Two thin carbon tubes prop up a model helicopter's tail boom from below. This fitting joins the upper, rear end of each tube to a clamp on the boom.

- The clamp offers a level seat facing down, with a vertical M3 screw. An M3 nut, 5.5 mm across flats, goes on below the fitting.
- The tube is 5 mm outside. Its axis crosses the screw's axis 2 mm below the seat, and slopes down and forward at 8.9°.
- The tube's end lies 10.6 mm from the screw.
- It carries 52 N along the tube, pushing or pulling.
- The same part must serve left and right.
- Outdoors, with constant vibration.
- 3,000 a year.

An angled eye joined to a round socket is awkward to machine and easy to mould, so this is PA6-GF30.

The eye is 9 mm across and 4 mm thick, with a 3.2 mm hole. It is tilted 8.9° to the socket, so it lies flat between seat and nut, and tightening the screw doesn't bend the tube. The part is symmetric about its upright middle plane and fits both sides.

The socket is 8 mm outside and runs from 10 to 26 mm from the screw. Its bore is 5.06 mm at the bottom and widens slightly on its core's draft, which leaves room for epoxy. Over about 15 mm of glued length, 52 N makes only 0.2 MPa of shear. A cone leads from the eye up to the socket's full diameter, so that the nut has room to turn.

The part in FreeCAD (millimetres):

```python
"""Brace rear end. The tube's axis lies along x, with the socket's mouth toward +x. The origin is where that axis crosses the screw's, 2 mm below the seat; the screw leans 8.9 degrees from z, its top toward -x."""

import math
import FreeCAD as App
import Part
from FreeCAD import Vector

TILT = 6
BOOM_Z = 180
CORE_DRAFT = 0.55
CLEAR_M3 = 3.2
GLUE = 0.06
BOWS = {"rear": (-61, 78, -43), "front": (120, 63, 133)}
BRACE_Y = (31, 17.5)  # from the middle: the tube's front end, on the landing gear's rear bow; its rear end, on the boom's clamp
CLAMP_X = -640
CLAMP_BOSS = 15.1
BRACE_D = 5
BRACE_EYE, BRACE_SOCKET = (9, 4), (8, 10, 26)  # socket: outside, from, to


def tan(angle):
    return math.tan(math.radians(angle))


def polar(r, angle):
    return Vector(r * math.cos(math.radians(angle)), r * math.sin(math.radians(angle)), 0)


def lever(a, da, b, db):
    """Two round ends joined by their tangents; b lies toward +x from a."""
    spread = math.degrees(math.acos((da - db) / 2 / (b - a).Length))
    p = [a + polar(da / 2, t) for t in (spread, 180, -spread)] + [b + polar(db / 2, t) for t in (-spread, 0, spread)]
    return Part.Wire([
        Part.Arc(*p[:3]).toShape(),
        Part.LineSegment(p[2], p[3]).toShape(),
        Part.Arc(*p[3:]).toShape(),
        Part.LineSegment(p[5], p[0]).toShape(),
    ])


def slab(length, da, db, half, draft):
    """A moulded lever, drafted both ways from its middle."""
    inset = 2 * half * tan(draft)
    middle = lever(Vector(0, 0, 0), da, Vector(length, 0, 0), db)
    top = lever(Vector(0, 0, half), da - inset, Vector(length, 0, half), db - inset)
    upper = Part.makeLoft([middle, top], True, True)
    return upper.fuse(upper.mirror(Vector(0, 0, 0), Vector(0, 0, 1)))


ORIGIN = Vector(0, 0, 0)
X, Y, Z = Vector(1, 0, 0), Vector(0, 1, 0), Vector(0, 0, 1)
FLOOR = App.Rotation(Y, -TILT)
bow_x, bow_top, _ = BOWS["rear"]
BRACE_FRONT = FLOOR.multVec(Vector(bow_x, -BRACE_Y[0], bow_top + BRACE_EYE[1] / 2))
BRACE_REAR = Vector(CLAMP_X, -BRACE_Y[1], BOOM_Z - CLAMP_BOSS - BRACE_EYE[1] / 2)
BRACE_SPAN = BRACE_REAR - BRACE_FRONT
slope = math.degrees(BRACE_SPAN.getAngle(Z)) - 90

outside, start, end = BRACE_SOCKET
half = BRACE_EYE[1] / 2

eye = slab(5, BRACE_EYE[0], 6, half, 2).rotated(ORIGIN, Y, slope)

profile = [(0, 3.5), (1.6, 3.5), (outside / 2, start + 1), (outside / 2 - 0.3, end), (0, end)]  # (radius, x)
points = [Vector(x, r, 0) for r, x in profile]
socket = Part.Face(Part.makePolygon(points + points[:1])).revolve(ORIGIN, X, 360)

narrow = (BRACE_D + GLUE) / 2
core = Part.makeCone(narrow, narrow + (end - start) * tan(CORE_DRAFT), end - start, Vector(start, 0, 0), X)
screw = Part.makeCylinder(CLEAR_M3 / 2, 2 * half + 2, Vector(0, 0, -half - 1)).rotated(ORIGIN, Y, slope)

result = eye.fuse(socket).removeSplitter().cut(core).cut(screw).removeSplitter()
Part.show(result)
```
